A fingertip rolls this dial to choose one of six light shapes in an ophthalmoscope. It turns on a fixed pin, 2.4 mm across at a metal deck and tapering 1° per side; heights are from the deck, and a second stop lies at 9.4. The light beam runs parallel to the pin, 5 mm behind it. A punched plate, 13.6 mm across and 0.2 mm thick with a 4.7 mm centre hole and a 1.1 mm key hole at radius 5.7, midway between two of its six openings, must lie with its top face at 2.1 and its largest opening, 1.8 mm, clear. A 2 mm ball, sprung with 0.9 to 1.4 N, rises from the deck at radius 6.5, a quarter turn from the beam. The housing's face lies 6.5 to 7.2 mm in front of the pin, with an opening 14.8 mm wide from the deck to 8.3. It runs dry, near a 2.6 W halogen lamp; 40,000 are made yearly.

Concentrated lamplight falls on the dial's floor, so it is moulded in black polycarbonate, which bears more heat than ABS. The floor's temperature is still to be measured.

At 17 mm across, the dial stands 1.3 to 2 mm out of the housing, enough for a finger on its 78 ribs. The ribs and the inside of the wall are drafted for the mould.

The floor is 1.5 mm thick and sets the plate at its height. Six 2.4 mm holes at radius 5 clear the largest opening by 0.3 mm all round. A 1 mm pip keys the plate.

Six 27° pockets underneath receive the ball. They lie midway between the holes, at radius 6.5, which leaves about 1.1 mm of floor between pocket and hole. The central hub is 9.1 mm long in the 9.4 mm space, and its bore tapers with the pin.

The part in CadQuery (millimetres):

```python
"""Aperture dial. z = 0 is the floor's underside, 0.4 mm above the deck; the beam lies toward +y."""

from math import cos, pi, radians, sin, tan
import cadquery as cq

WALL, DRAFT, PLAY = 1.5, 0.6, 0.1
BASE_Y = 26.5
CAST_DRAFT = 1
HOLDER_Y = 35.9
DIAL_D, DIAL_H, DIAL_Y, DIAL_Z, DIAL_RIBS, RIB_DEPTH, RIB_BAND = 17, 7.5, 26.9, 5, 78, 0.2, (1.4, 6.3)
STATIONS = 6
DIAL_HUB_D = 4.6
DIAL_PIN_D = 2.4
PIP_D = 1
PIP_X = 5.7
DIAL_FOOT = BASE_Y + 2.5 * PLAY - DIAL_Y  # the hub's lower end
FOIL_D = 13.6
SPOTS = (0.5, 1, 1.8)
BALL_D = 2
BALL_DROP = 0.4
DIAL_SLOPE = 27
BALL_OUT = BALL_D / 2 - BALL_DROP  # the ball's centre, off the face that has the pockets
DIAL_BALL_X = 6.5


def post(d, start, z, taper=0):
    """A round boss or hole from the point start to the level z, toward which it narrows."""
    run = z - start[2]
    plane = cq.Plane(start, (1, 0, 0), (0, 0, run))
    return cq.Workplane(plane).circle(d / 2).extrude(abs(run), taper=taper)


def pocket(slope):
    """A detent cone to sink into a face that looks down."""
    depth = BALL_D / 2 / cos(radians(slope)) - BALL_OUT
    return cq.Solid.makeCone(depth / tan(radians(slope)), 0, depth)


def ribs(d, count, band):
    """A straight knurl between two heights, with draft."""
    corners = [(2 * pi * (k + part) / count, sunk) for k in range(count) for part, sunk in ((-0.2, 0), (0.2, 0), (0.5, RIB_DEPTH))]
    sections = []
    for z in band:
        r = d / 2 - (z - band[0]) * tan(radians(0.8))
        points = [cq.Vector((r - sunk) * cos(a), (r - sunk) * sin(a), z) for a, sunk in corners]
        sections.append(cq.Wire.makePolygon(points, close=True))
    return cq.Workplane(obj=cq.Solid.makeLoft(sections, True))


def stations(r=DIAL_Z, start=90):
    return cq.Workplane("XY").polarArray(r, start, 360, STATIONS)


pockets = stations(DIAL_BALL_X, 0).eachpoint(lambda loc: pocket(DIAL_SLOPE).moved(loc))

result = (
    cq.Workplane("XY")
    .circle(DIAL_D / 2 - RIB_DEPTH - 0.1)
    .extrude(DIAL_H)
    .faces("<Z")
    .edges()
    .fillet(0.6)
    .faces(">Z")
    .edges()
    .fillet(0.3)
    .union(ribs(DIAL_D, DIAL_RIBS, RIB_BAND))
    .cut(post(FOIL_D + 0.4, (0, 0, DIAL_H), WALL, DRAFT))
    .union(post(DIAL_HUB_D, (0, 0, WALL), HOLDER_Y - PLAY / 2 - DIAL_Y, DRAFT))
    .union(post(DIAL_HUB_D - 0.4, (0, 0, 0), DIAL_FOOT))
    .union(post(PIP_D, (PIP_X, 0, WALL), WALL + 0.6))  # keys the aperture plate
    .cut(post(DIAL_PIN_D + 1.5 * PLAY, (0, 0, DIAL_FOOT), HOLDER_Y - DIAL_Y, CAST_DRAFT))
    .cut(stations().circle(SPOTS[2] / 2 + 0.3).extrude(DIAL_H))
    .cut(pockets)
)
```
